The tool shaft of a SCARA robot turns with a ball spline nut. Design the pulley that drives this nut from below.

Zero is the nut's lower end face, up is positive. The nut is 32.5 mm across up to its bearing at +15 mm and has four M3 threads, 8 mm deep, on 25 mm. The 16 mm shaft slides through. The belt is 3GT, 9 mm wide, centred at +7 mm. Its driver has 16 teeth and flanges, and the ratio must be 3.375. The casting leaves a radius of 27.5 mm and a ceiling at +14.5 mm. A sheet cover lies from -1 to +0.5 mm, with a 40 mm hole.

A rubber ring, 30 mm outside and 24 mm inside, is glued under the pulley, with its upper face no lower than -4 mm. The shaft's stop collar can press on it with up to 480 N. Peak torque is 6 N m. We can't cut teeth. 1,000 a year.

The ratio asks for 16 x 3.375 = 54 teeth, 50.8 mm across the tips. With the belt's back that is a radius of 26.7 mm, which fits. As we can't cut teeth, I saw a length of bought toothed bar and turn the rest.

The toothed face is 11 mm wide, 1 mm more than the belt on each side. It needs no flanges, because the driver has them. Below it a 38 mm hub passes the cover's hole with 1 mm all round.

A 32.5 mm seat, 12.5 mm deep, slides over the nut and centres the pulley. Its floor is a 2.5 mm web that lies on the nut's end. The collar's 480 N therefore pass straight through the web into the nut. The web has a 17 mm hole for the shaft.

Four M3 countersunk screws hold it. Their heads must be flush, since the rubber ring lies over them. At 6 N m the belt pulls with 6/0.0258 = 233 N.

The part in CadQuery (millimetres):

```python
"""Spline pulley. Up is +z, and z = 0 is the web's underside, 2.5 mm below the nut's lower end face.
KEEL, SPLINE_NUT_LOW and ROLL_PULLEY_LOW are heights above the robot's table."""

import math
import cadquery as cq

CLEAR = {3: 3.4, 4: 4.5, 5: 5.5, 6: 6.6, 8: 9.0}
SUNK_HEAD = {3: 6.72, 5: 11.2}  # ISO 10642
LEAD = 0.5  # lead-in chamfer
KEEL = 211.5
NUT_SEAT = 32.5
SPLINE_NUT_CIRCLE = 25
WEB = 2.5
WEB_BORE = 17
SPLINE_NUT_LOW = 211
BELT_PITCH = 3
PITCH_LINE = 0.38
TOOTH_DEPTH, TOOTH_TIP, TOOTH_FLANK, TOOTH_OFFSET, TOOTH_ROOT = 1.14, 0.85, 1.52, 0.61, 0.25  # the 3GT form: height, and the arcs of tip, flank and root
ROLL_TEETH = (16, 54)
NUT_PULLEY_FACE = 11
BELL_HUB = 38
ROLL_PULLEY_LOW = KEEL + 1


def pitch_radius(teeth):
    return teeth * BELT_PITCH / math.tau


def tip_radius(teeth):
    return pitch_radius(teeth) - PITCH_LINE


def pulley_outline(teeth):
    """The section of 3GT pulley stock, with a groove on +x. Its points are given across the groove and by their depth under the rim."""
    tip, flank_centre, tip_centre = tip_radius(teeth), cq.Vector(-TOOTH_OFFSET, 0), cq.Vector(0, TOOTH_DEPTH - TOOTH_TIP)
    root_centre = flank_centre + cq.Vector(math.sqrt((TOOTH_FLANK + TOOTH_ROOT) ** 2 - TOOTH_ROOT ** 2), TOOTH_ROOT)
    low, high = (tip_centre - flank_centre).normalized(), (root_centre - flank_centre).normalized()
    side = [tip_centre + low * TOOTH_TIP, flank_centre + (low + high).normalized() * TOOTH_FLANK, flank_centre + high * TOOTH_FLANK,
            root_centre - (high + cq.Vector(0, 1)).normalized() * TOOTH_ROOT, cq.Vector(root_centre.x, 0)]
    pitch = [*[(-p.x, p.y) for p in side[::-1]], (0, TOOTH_DEPTH), *[(p.x, p.y) for p in side], (math.pi * tip / teeth, 0)]
    points = []
    for k in range(teeth):
        for across, depth in pitch:
            r = tip - depth
            a = across / r + math.tau * k / teeth
            points.append((r * math.cos(a), r * math.sin(a)))
    points.append(points[0])
    outline = cq.Workplane("XY").moveTo(*points[0])
    for middle, end in zip(points[1::2], points[2::2]):
        outline = outline.threePointArc(middle, end)
    return outline.close()


SPLINE_HUB = ROLL_PULLEY_LOW - SPLINE_NUT_LOW + WEB


def toothed_rim(teeth, low, face=NUT_PULLEY_FACE):
    """The part of a pulley's half section that clears the stock's teeth and chamfers their ends."""
    tip, high = tip_radius(teeth), low + face
    return [(tip - LEAD, low), (tip + LEAD, low + 2 * LEAD), (tip + LEAD, high - 2 * LEAD), (tip - LEAD, high)]


def spline_pulley_section():
    """Its hub reaches through the belt cover, and backs the damper with the nut's end."""
    bore, seat, hub, top = WEB_BORE / 2, NUT_SEAT / 2, BELL_HUB / 2, SPLINE_HUB + NUT_PULLEY_FACE
    return [(bore, 0), (hub - LEAD, 0), (hub, LEAD), (hub, SPLINE_HUB), *toothed_rim(ROLL_TEETH[1], SPLINE_HUB), (seat + LEAD, top), (seat, top - LEAD), (seat, WEB), (bore, WEB)]


turned = cq.Workplane("XZ").polyline(spline_pulley_section()).close().revolve(360, (0, 0, 0), (0, 1, 0))

result = (
    pulley_outline(ROLL_TEETH[1])
    .extrude(SPLINE_HUB + NUT_PULLEY_FACE)
    .intersect(turned)
    .faces("<Z")
    .workplane(origin=(0, 0, 0))
    .polarArray(SPLINE_NUT_CIRCLE / 2, 45, 360, 4)
    .cskHole(CLEAR[3], SUNK_HEAD[3], 90)
)
```
